A 12.3 kg robotic mower meets trees at 0.4 m/s with this piece, and its dock's tongue, 64 mm wide and 20 thick, enters through it at z 117, floating 5 mm up and down. Taking the ground under the front axle's middle as datum (x forward, z up), it fills the lower nose beneath a panel that ends at z 159 out to y ±134 and slopes to z 93 at y ±167; the nose's outline runs through (180, 0), (176, ±62), (165, ±128) and (144, ±177). Behind it stands a lip of the body with its face at x 135, slotted from below for 4.2 mm screws at y ±58, z 88, and above it two 3.5 mm screws at (157, ±77) rise through the panel's tabs, whose undersides lie at z 168. The 248 mm wheels turn at z 124; it lives outdoors, and 100,000 are made a year.

The knock is 0.5 x 12.3 x 0.4² = 1 J, and there is no need for travel, so the bumper is one fixed moulding. ASA stands both sun and impact. The skin is 3 mm thick and is drawn forward out of the mould, which lets the mould form the port too.

The port is a funnel, 88 x 38 mm through its middle at the skin, that narrows to a tunnel of 67 x 21 mm. A tongue of 64 x 20 enters off centre and leaves centred.

Two round bosses run back to the lip and take the 4.2 mm screws from behind, so a knock goes straight into the body. A gusset ties each boss to the lower edge, where stones and kerbs strike.

Two standoffs reach up to the panel's tabs and share their screws, so they need no fixings of their own. A ledge closes the nose from below; it is interrupted where the screwdriver must pass.

The part in FreeCAD (millimetres):

```python
"""Bumper."""

import math
import FreeCAD as App
import Part
from FreeCAD import Vector

WHEEL_R = 124
WALL = 3
GAP = 0.4
CLEAR, BOSS = 3.9, 8                             # for 3.5 mm screws
BIG_PILOT = 3.5
PIN_DRAFT = 0.55                                 # of core pins and of faces that seat
SHELL = [  # seam x, y      crease x, y, z     crest x, y, z     deck opening x, y, z   swell of the side
    ((-364, 0), (-353, 0, 218), (-327, 0, 231), (-318, 0, 232), 1.8),
    ((-362, 55), (-351, 53, 218), (-326, 47, 231), (-316, 44, 232), 1.8),
    ((-348, 105), (-338, 100, 219), (-316, 84, 232), (-307, 78, 233), 1.8),
    ((-312, 140), (-306, 131, 220), (-291, 107, 234), (-284, 99, 234), 1.6),
    ((-250, 163), (-248, 154, 223), (-245, 124, 237), (-243, 112, 237), 1.4),
    ((-185, 180), (-185, 171, 230), (-185, 142, 240), (-185, 121, 241), 1.2),
    ((-125, 191), (-125, 183, 242), (-125, 161, 247), (-125, 128, 243), 1),
    ((-62, 192.5), (-62, 187, 259), (-62, 171, 265), (-62, 130, 241), 0.5),
    ((-5, 192.5), (-5, 187, 268), (-5, 172, 274), (-10, 128, 238), 0.5),
    ((55, 192), (55, 186, 255), (53, 170, 261), (36, 122, 235), 0.5),
    ((106, 190), (103, 181, 229), (97, 163, 240), (66, 107, 232), 1),
    ((144, 177), (133, 164, 206), (122, 145, 220), (83, 83, 230), 1),
    ((165, 128), (153, 122, 198), (140, 108, 209), (91, 56, 229), 1),
    ((176, 62), (163, 60, 197), (150, 54, 207), (95, 27, 228), 1),
    ((180.5, 0), (166, 0, 197), (153, 0, 206), (96, 0, 228), 1)]
SEAM_NOSE = 171                                   # z of the nose's seam
ARCH_R = 133.5
NOSE_SCREWS = [(x, s * y) for x, y in ((157, 77), (140, 152)) for s in (1, -1)]
NOSE_TAB = (SEAM_NOSE - WALL + 0.18, SEAM_NOSE - 0.18)   # the tabs' two faces at those screws
NOSE_ROWS = [[(176, 0.6), (136, 3.4), (100, 7.3)], [(100, 7.3), (90, 6), (80, 2)], [(80, 2), (60, 3.2)]]   # z, set back from the seam
BUMPER_Z, BUMPER_TOP, NOSE_FOOT = 67, 159, 93
BUMPER_EDGE = [(134, BUMPER_TOP, 12), (167, NOSE_FOOT, 12)]   # y, z, radius of its two upper corners
PORT_Z, PORT_MOUTH, PORT_THROAT = 117, (94, 37), (68, 22)
BUMPER_SCREWS = (58, 88)                          # y, z
LEDGE = [(144, 46), (139, 95, 200), (123, 145)]   # x, y of the inner edge of the ledge that closes the nose from below
LIP_X = 132

XY = App.Placement()
XZ = App.Placement(Vector(), App.Rotation(Vector(1, 0, 0), 90))   # side outlines: u is x, v is z, and the height is -y
FRONT = App.Placement(Vector(), App.Rotation(Vector(0, 0, 1), Vector(0, -1, 0), Vector(1, 0, 0), "ZXY"))   # front outlines: u is z, v runs across, and the height is x


def tan(degrees):
    return math.tan(math.radians(degrees))


def outline(points, at=0, inset=0, plane=XY):
    """The edges of a polygon of (u, v) or (u, v, corner radius), moved in by inset, at that height over the plane."""
    flat = [Vector(p[0], p[1], 0) for p in points]
    hand = math.copysign(1, sum(a.cross(b).z for a, b in zip(flat, flat[1:] + flat[:1])))
    edges, ends = [], []
    for k, p in enumerate(points):
        u, v = (flat[k] - flat[k - 1]).normalize(), (flat[(k + 1) % len(flat)] - flat[k]).normalize()
        nu, nv = Vector(-u.y, u.x, 0) * hand, Vector(-v.y, v.x, 0) * hand
        corner = flat[k] + (nu + nv) * (inset / (1 + nu.dot(nv))) + Vector(0, 0, at)
        if len(p) > 2 and p[2]:
            r = max(p[2] - inset * math.copysign(1, u.cross(v).z * hand), 0.4)
            half = math.acos(u.dot(v)) / 2
            middle = corner + (v - u).normalize() * (r / math.cos(half) - r)
            ends.append((corner - u * (r * math.tan(half)), middle, corner + v * (r * math.tan(half))))
        else:
            ends.append((corner,))
    for here, after in zip(ends, ends[1:] + ends[:1]):
        if len(here) == 3:
            edges.append(Part.Arc(*map(plane.multVec, here)).toShape())
        edges.append(Part.LineSegment(plane.multVec(here[-1]), plane.multVec(after[0])).toShape())
    return edges


def sketch(points, at=0, inset=0, plane=XY):
    return Part.Face(Part.Wire(outline(points, at, inset, plane)))


def oblong(x, y, length, width, r=0):
    return [(x + u * length / 2, y + v * width / 2, r) for u, v in ((-1, -1), (1, -1), (1, 1), (-1, 1))]


def both_sides(half):
    """A whole outline from its half at v >= 0."""
    return [*half, *((p[0], -p[1], *p[2:]) for p in reversed(half) if p[1])]


def sewn(faces):
    """The solid that the faces enclose."""
    skin = Part.makeCompound(faces)
    skin.sewShape()
    solid = Part.Solid(skin.Shells[0])
    if not solid.isValid():
        solid.fix(1e-6, 1e-7, 1e-4)
    return solid


def tapered(*outlines):
    """A solid through flat outlines with like edges; its straight sides are true planes."""
    def side(a, b):
        if isinstance(a.Curve, Part.Line):
            corners = [v.Point for v in a.Vertexes + b.Vertexes[::-1]]
            return Part.Face(Part.makePolygon(corners + corners[:1]))
        return Part.makeRuledSurface(a, b)
    sides = [side(a, b) for low, high in zip(outlines, outlines[1:]) for a, b in zip(low, high)]
    return sewn([*sides, Part.Face(Part.Wire(outlines[0])), Part.Face(Part.Wire(outlines[-1]))])


def block(points, z0, z1, draft=0, inset=0, plane=XY):
    """The outline extruded from z0 to z1, narrowing by the draft."""
    if not draft:
        return sketch(points, z0, inset, plane).extrude(plane.Rotation.multVec(Vector(0, 0, z1 - z0)))
    return tapered(outline(points, z0, inset, plane), outline(points, z1, inset + abs(z1 - z0) * tan(draft), plane))


def post(x, y, z0, z1, d, draft, plane=XY):
    """A round boss or hole, d across at z0, narrowing by the draft up to z1."""
    h = z1 - z0
    return Part.makeCone(d / 2, d / 2 - h * tan(draft), h, Vector(x, y, z0)).transformed(plane.toMatrix())


def cored(x, y, z0, z1, d, plane=XY):
    """The hole that a core pin leaves, d across at its mouth z0."""
    return post(x, y, z0, z1, d, PIN_DRAFT, plane)


def mirrored(half):
    return [*half, *(Vector(p.x, -p.y, p.z) for p in half[-2:0:-1])]


def hull(bands):
    """A solid from bands of lofted wires; the first and the last wire are flat."""
    faces = [f for band in bands for f in Part.makeLoft(band, False, len(band) == 2, False, 8).Faces]
    return sewn([*faces, Part.Face(bands[0][0]), Part.Face(bands[-1][-1])])


def spline(points, closed=False):
    """A smooth edge through the points, evenly spaced in its parameter."""
    curve = Part.BSplineCurve()
    knots = [float(k) for k in range(len(points) + (1 if closed else 0))]
    curve.interpolate(Points=points, PeriodicFlag=closed, Parameters=knots)
    return curve.toShape()


SEAM = mirrored([Vector(*row[0], 0) for row in SHELL])
SEAM_LINE = spline(SEAM, True)
SEAM_LENGTH = SEAM_LINE.Length


def on_wall(run, z, inset):
    """The point so far round the seam's outline from the tail (to the right if negative), so much inside it."""
    u = SEAM_LINE.getParameterByLength(run % SEAM_LENGTH)
    t = SEAM_LINE.tangentAt(u)
    return SEAM_LINE.valueAt(u) + Vector(t.y, -t.x, 0) * inset + Vector(0, 0, z)


def run_at(x):
    low, high = 0, SEAM_LENGTH / 2
    for _ in range(20):
        middle = (low + high) / 2
        low, high = (middle, high) if on_wall(middle, 0, 0).x < x else (low, middle)
    return low


def nose_body(depth=0):
    start = run_at(95 - depth)
    end = SEAM_LENGTH - start

    def wire(z, inset):
        points = [on_wall(start + (end - start) * k / 24, z, inset + depth) for k in range(25)]
        return Part.Wire([spline(points), Part.LineSegment(points[-1], points[0]).toShape()])
    return hull([[wire(z + depth * ((z > 170) - (z < 62)), i) for z, i in band] for band in NOSE_ROWS])


MID_WALL = nose_body(WALL / 2)   # what joins the wall from inside ends halfway through it


def bumper_outline():
    (y0, z0, r0), (y1, z1, r1) = BUMPER_EDGE
    return both_sides([(z0, y0, r0), (z1, y1, r1), (z1, 210), (40, 210)])


def screw_slot(x, y, z0, z1):
    return block([(x - 12, y - CLEAR / 2 - 0.2), (x + CLEAR / 2, y - CLEAR / 2, 1.8), (x + CLEAR / 2, y + CLEAR / 2, 1.8), (x - 12, y + CLEAR / 2 + 0.2)], z0, z1)


def port(wall=0):
    """The charging port's funnel and tunnel."""
    rows = [(178, PORT_MOUTH[0] + 8, PORT_MOUTH[1] + 5), (165, *PORT_THROAT), (145 - (not wall), PORT_THROAT[0] - 1, PORT_THROAT[1] - 1)]
    return tapered(*(outline(oblong(PORT_Z, 0, h, w, 4), x - wall * 0.6 * (x > 160), -wall, FRONT) for x, w, h in rows))


def bumper_side():
    """The bumper in side view, carried right across."""
    r, top = 11, SEAM_NOSE - 2
    hub = Vector(0, -250, WHEEL_R)
    # the lower corner at the wheel arch is rounded about this centre
    centre = Vector(math.sqrt((ARCH_R + r) ** 2 - (WHEEL_R - BUMPER_Z - r) ** 2), -250, BUMPER_Z + r)
    to_hub = (hub - centre).normalize()
    on_arch, on_foot = centre + to_hub * r, centre - Vector(0, 0, r)
    middle = centre + (to_hub + Vector(0, 0, -1)).normalize() * r
    arch_top = Vector(math.sqrt(ARCH_R ** 2 - (top - WHEEL_R) ** 2), -250, top)
    low, high = Vector(190, -250, BUMPER_Z), Vector(190, -250, top)
    edges = [
        Part.LineSegment(on_foot, low).toShape(),
        Part.LineSegment(low, high).toShape(),
        Part.LineSegment(high, arch_top).toShape(),
        Part.Arc(arch_top, hub + Vector(ARCH_R, 0, 0), on_arch).toShape(),
        Part.Arc(on_arch, middle, on_foot).toShape()]
    return Part.Face(Part.Wire(edges)).extrude(Vector(0, 500, 0))


def bumper_standoff(x, y):
    """It shares a screw of the nose panel."""
    low, shelf, top = BUMPER_TOP - 4, BUMPER_TOP - GAP / 2, NOSE_TAB[0]
    side = [(x - 5.5, low + 0.1), (x + 25, low - 0.2), (x + 25, shelf - 0.06), (x + 5, shelf + 0.15), (x + 5, top), (x - 5.5, top - 0.11)]
    across = block(oblong(BUMPER_TOP, -y, 40, 10.4), x + 25, x - 6, 0.6, plane=FRONT)
    return block(side, -y - 6, -y + 6, plane=XZ).common(across).common(MID_WALL)


def bumper_ledge(side):
    """It is parted where the driver reaches the nose screw."""
    plan = block([(p[0], side * p[1], *p[2:]) for p in (*LEDGE, (180, LEDGE[-1][1]), (180, LEDGE[0][1]))], BUMPER_Z, BUMPER_TOP)
    spans = ((LEDGE[0][1], NOSE_SCREWS[0][1] - 5), (NOSE_SCREWS[0][1] + 5, LEDGE[-1][1]))
    return [block(oblong(BUMPER_SCREWS[1], -side * (a + b) / 2, 3.2, b - a), 178, 120, PIN_DRAFT, plane=FRONT).common(plan).common(MID_WALL) for a, b in spans]


def boss_gusset(y):
    """It ties a boss to the bumper's lower edge."""
    z = BUMPER_SCREWS[1]
    rows = ((175, BUMPER_Z + 1, 2.2), (LIP_X + 6, z - BOSS / 2 + 0.5, 1.4))
    return tapered(*(outline(oblong((low + z) / 2, y, z - low, t), x, plane=FRONT) for x, low, t in rows)).common(MID_WALL)


y, z = BUMPER_SCREWS
lip = LIP_X + WALL + 0.2
bumper = nose_body().cut(nose_body(WALL))
bumper = bumper.common(bumper_side())
bumper = bumper.common(block(bumper_outline(), 100, 190, 0, GAP / 2, FRONT))
bumper = bumper.fuse([port(2.5).common(MID_WALL), *(post(z, v, lip, 175, BOSS + 0.4, -PIN_DRAFT, FRONT).common(MID_WALL) for v in (y, -y))]).removeSplitter()
bumper = bumper.fuse([*(bumper_standoff(*screw) for screw in NOSE_SCREWS[:2]), *bumper_ledge(1), *bumper_ledge(-1), boss_gusset(y), boss_gusset(-y)]).removeSplitter()
bumper = bumper.cut([port(), *(screw_slot(*screw, BUMPER_TOP - 5, SEAM_NOSE) for screw in NOSE_SCREWS[:2]), *(cored(z, v, lip, lip + 32, BIG_PILOT, FRONT) for v in (y, -y))])

result = bumper.Solids[0]
Part.show(result)
```
